Lid of a robot vacuum's dust bin; it also houses the filter. Axes: x rear, y across, z up.

- Bin rim: z 45, with a 1.5 foam gasket to be squeezed to 1. Inside its rear wall a post for the lid's stop also ends at z 45: x 146 to 149, 2.2 wide, at y 0.
- Hinge: x 61.5, z 48.2. Bin knuckles 4.4 across, y ±61 to 70.5; 2 mm pins stand out to ±77. Opens 96 degrees.
- Surround: tank walls at x 150.65 and y ±77.45; ceiling at z 66.6.
- Air outlet: forward at x 59.3, 68 wide, z 55.3 to 62; a foam seal 4 wide presses round it.
- Filter frame: x 62.1 to 101.4, y ±51.4, top at z 54.5, with 1 mm foam round its sides; pushed in from below.
- Catch: 12 wide, on the tank; its barb faces down at z 60 and reaches forward to x 149.4. A fingertip pushes it back.
- Suction: 2,700 Pa.
- The owner should see the dirt, and open it by hand.
- 50,000 a year.

The dirt must show, so the lid is moulded in smoked PC. Suction presses on it with 0.0027 × 91 × 154 = 38 N. The widest free panel spans 45 mm and is 2 thick, which gives about 1 MPa.

The outside stays 0.3 inside the tank's walls and ends at z 66. A box within leaves 0.7 for the filter's foam, which seals it all round. Four ribs stop the filter at z 54.5 and keep a 9.5 high passage open to the outlet.

The foot lies at z 46, and a small rib at the rear meets the bin at 45, so the gasket cannot be crushed below 1. The front corners are notched round the knuckles and have 2.1 holes for the pins.

At the rear, an alcove 20 wide gives a fingertip room before the catch, whose barb bears on its floor with 0.8 of overlap. Two wells, 8 deep, leave a bar 2.8 thick to pinch and lift by.

The part in CadQuery (millimetres):

```python
"""Bin lid."""

import math
import cadquery as cq

SIDES = (-1, 1)  # left, right
DRAFT = 0.6
R = 175
PIN_D = 2
PIN_RUN = PIN_D + 0.1
PORT_W = 68
PORT_Z = (55.3, 62)
BIN_X = 59.3
BIN_SEAM = 45
BIN_TOP = 66
BIN_WALL = 2.2
DUST_X, DUST_Y, DUST_CORNER = 149, 75.8, 12
LID_HINGE = (61.5, 48.2)
KNUCKLE_R = 2.2
KNUCKLE_Y = (61, 70.5)
LID_FOOT, LID_LAND_X, GRIP_X = BIN_SEAM + 1, 66.5, 124
CATCH_Z = 60
ALCOVE_X, ALCOVE_Y = 140, 10
FILTER_X = 102
FILTER_Y = 52
FILTER_Z = (40, 54.5)


def rect(width, height, radius=0, corners=None):
    sketch = cq.Sketch().rect(width, height)
    if radius:
        sketch = sketch.vertices(corners).fillet(radius).reset()
    return sketch


def prism(x0, x1, y0, y1, z0, z1, radius=0, draft=DRAFT, corners=None):
    """A rectangle drawn out from height z0 to z1, narrowing by the draft on the way."""
    return (
        cq.Workplane("XY", origin=((x0 + x1) / 2, (y0 + y1) / 2, z0))
        .placeSketch(rect(abs(x1 - x0), abs(y1 - y0), radius, corners))
        .extrude(z1 - z0, taper=draft)
    )


def dust_prism(grow, front, z0, z1, draft=DRAFT):
    y = DUST_Y + grow
    return prism(front, DUST_X + grow, -y, y, z0, z1, DUST_CORNER + grow, draft, ">X")


def make_bin_lid():
    x, z = LID_HINGE
    roof = BIN_TOP - 2
    lid = dust_prism(1.35, BIN_X, z, BIN_TOP).union(dust_prism(1.35, BIN_X, z, LID_FOOT, 0))

    # The room inside, less the filter's box and the corners that hold the hinge
    spread = 1.8 + (roof - LID_FOOT) * math.tan(math.radians(DRAFT))
    filter_box = prism(BIN_X, FILTER_X + spread, -FILTER_Y - spread, FILTER_Y + spread, roof, LID_FOOT)
    room = dust_prism(-0.35, LID_LAND_X + 0.3, LID_FOOT, roof).cut(filter_box)
    lid = lid.cut(room)
    lid = lid.cut(
        prism(BIN_X + BIN_WALL - 0.08, FILTER_X + 0.08, -FILTER_Y - 0.08, FILTER_Y + 0.08, LID_FOOT, roof)
    )
    for s in SIDES:
        lid = lid.cut(
            prism(BIN_X + 2, LID_LAND_X - 1.5, s * (FILTER_Y + 2), s * (DUST_Y - 0.6), BIN_TOP, z + 5.3, 0.8)
        )
        lid = lid.cut(
            prism(
                BIN_X + 2.3, LID_LAND_X - 1.8, s * (FILTER_Y + 2.3), s * (KNUCKLE_Y[0] - 2.2), z + 5.3, z + 0.6, 0.6
            )
        )

    # The alcove in which a finger bends the catch back; the barb bears on its floor
    lid = lid.union(prism(ALCOVE_X - 1.8, DUST_X + 0.3, -ALCOVE_Y - 1.8, ALCOVE_Y + 1.8, roof, CATCH_Z - 2))
    lid = lid.cut(prism(ALCOVE_X, DUST_X + 9, -ALCOVE_Y, ALCOVE_Y, BIN_TOP, CATCH_Z, 2))

    # Two wells to pinch it by, and the rib that limits the gasket's squeeze
    lid = lid.union(prism(GRIP_X - 11, GRIP_X + 11, -18, 18, roof, BIN_TOP - 10, 5))
    for s in SIDES:
        lid = lid.cut(
            prism(GRIP_X - 9.2, GRIP_X + 9.2, s * 8.8 - 7.4, s * 8.8 + 7.4, BIN_TOP, BIN_TOP - 8, 3.2)
        )
    lid = lid.union(prism(DUST_X - 3, DUST_X + 0.3, -1.1, 1.1, CATCH_Z - 2, LID_FOOT))
    lid = lid.union(prism(DUST_X - 2.7, DUST_X - 0.5, -0.8, 0.8, LID_FOOT, BIN_SEAM, draft=0))
    for y in (-40, -14, 14, 40):
        lid = lid.union(prism(BIN_X + 9, FILTER_X + 0.5, y - 0.9, y + 0.9, roof, FILTER_Z[1]))

    knuckle = cq.Workplane("XZ").moveTo(x, z).circle(KNUCKLE_R).extrude(R + 1, both=True)
    lid = lid.cut(prism(BIN_X - 1, x, -R, R, BIN_SEAM - 1, z, draft=0).cut(knuckle))
    for s in SIDES:
        lid = lid.cut(
            prism(
                BIN_X - 1, x + 3, s * (KNUCKLE_Y[0] - 0.25), s * (KNUCKLE_Y[1] + 0.25), BIN_SEAM, z + 3.3, draft=0
            )
        )
        lid = lid.cut(
            cq.Workplane("XZ", origin=(x, s * KNUCKLE_Y[1], z))
            .circle(PIN_RUN / 2)
            .extrude(-s * (R - KNUCKLE_Y[1]))
        )

    port = (
        cq.Workplane("YZ", origin=(BIN_X - 1, 0, sum(PORT_Z) / 2))
        .placeSketch(rect(PORT_W, PORT_Z[1] - PORT_Z[0], 2))
        .extrude(4.5)
    )
    return lid.cut(port)


result = make_bin_lid()
```
